A wrist-worn air chamber needs its open end closed, and the same piece must receive the supply hose's connector. Datum: the chamber's rim plane; distances outward from it, in mm.

- Chamber: ABS, 40 x 14 outside with R3 corners, rim 2 wide all round, opening 36 x 10. Joined for good, airtight.
- Connector: its mouth stops against the lid's outer face. In it sits a rubber ring, 7 bore, 10 outside, from 3.4 to 6.4 beyond that face, held in a seat that narrows from 10.2 at the mouth to 10.06 at the ring's far end. Beyond the ring the connector's bore is 8.3, and 19 deep from the mouth.
- The connector is pushed on and pulled off by hand, daily, and must not blow off.
- Air from -60 to +120 kPa.
- 8,000 a year.

An ABS lid can be welded ultrasonically to the ABS chamber, which seals the whole rim in one stroke without glue in the air path. A ridge 0.4 mm high, with 90° between its flanks, runs along the middle of the rim and melts first. A step enters the opening with 0.05 mm of play all round and centres the lid during the weld.

The spigot is central and 10 mm long. Under the ring it measures 7.6 to 7.4 mm, which squeezes the ring's 1.5 mm wall by 12% or more. Just beyond the ring a crest of 7.8 mm makes the connector snap home and holds it against pressure; the tip narrows to 6.8 mm to lead the ring on.

The crest rises only 0.2 mm, so it strips from a mould that opens along the spigot. The bore starts at 4.2 mm at the tip and widens inward with its draft.

CAD program (CadQuery, mm):

```python
"""Manifold lid. Welded on ultrasonically: its step locates it, and its energy director melts into the manifold's rim.
The origin is the middle of the manifold, which is the chamber with its lid: the rim plane lies at x = -9.5, and outward is -x."""

import math
import cadquery as cq

HOSE_BORE = 5
BARB_RISE = 0.2
MANIFOLD_L = 23
MANIFOLD_W = 40
MANIFOLD_H = 14
MANIFOLD_R = 3
MANIFOLD_WALL = 2
DIRECTOR_H, DIRECTOR_TIP = 0.4, 0.1  # the lid's energy director, a ridge of 90 degrees
SPIGOT_D = 7.4
SPIGOT_L = 10


def tan(degrees):
    return math.tan(math.radians(degrees))


def turned(*outline):
    """A round body about the x axis from its (radius, distance outward) outline."""
    plane = cq.Plane(origin=(0, 0, 0), xDir=(0, 0, 1), normal=(0, -1, 0))
    return cq.Workplane(plane).polyline(outline).close().revolve(360, (0, 0, 0), (0, 1, 0))


def post(d, z0, z1, draft=0.5):
    """A round post, d across at z0, that grows toward z1 by its draft."""
    return turned((0, z0), (d / 2, z0), (d / 2 + abs(z1 - z0) * tan(draft), z1), (0, z1))


def barb(d, length, lead=0.3):
    """The (radius, z) outline of a spigot with one barb, low enough to strip from its mould."""
    r, crest = d / 2, length - min(3, length / 2)
    return [(r + BARB_RISE + 0.02, 0), (r, crest - 0.4), (r + BARB_RISE, crest), (r - lead, length)]


def spigot(d, length, lead=0.3):
    return turned((0, 0), *barb(d, length, lead), (0, length))


def oblong(rows):
    """A body along x through rounded rectangles: (x, width, height, radius)."""
    sections = [
        cq.Sketch().rect(width, height).vertices().fillet(radius).reset().moved(cq.Location(cq.Vector(0, 0, x)))
        for x, width, height, radius in rows
    ]
    return cq.Workplane("YZ").placeSketch(*sections).loft(ruled=True)


def chamber(x0, x1, inset):
    """The manifold's section, so far inside its skin, with its draft toward the front."""
    return oblong([(x, MANIFOLD_W - 2 * d, MANIFOLD_H - 2 * d, MANIFOLD_R - d * 0.8) for x in (x0, x1) for d in [inset + (x + MANIFOLD_L / 2) * tan(0.6)]])


def director_flank(foot, tip, side):
    """The outer (-1) or inner (1) flank of the ridge that runs round the middle of the manifold's rim."""
    return oblong([(x, MANIFOLD_W - 2 * d, MANIFOLD_H - 2 * d, MANIFOLD_R - d * 0.8) for x in (foot, tip) for d in [MANIFOLD_WALL / 2 + side * (DIRECTOR_TIP / 2 + tip - x)]])


rear = -MANIFOLD_L / 2
rim = rear + MANIFOLD_WALL
flange = rim - DIRECTOR_H
lid = (
    director_flank(flange, rim, -1)  # drawn as moulded, before the weld sinks the lid onto its flange
    .cut(director_flank(flange, rim, 1))
    .union(chamber(rear, flange, 0))
    .union(chamber(flange, rim + 1, MANIFOLD_WALL + 0.05))
    .union(spigot(SPIGOT_D, SPIGOT_L).translate((rear, 0, 0)))
    .cut(post(HOSE_BORE - 0.8, SPIGOT_L, -MANIFOLD_WALL - 1, 0.6).translate((rear, 0, 0)))
)

result = lid
```
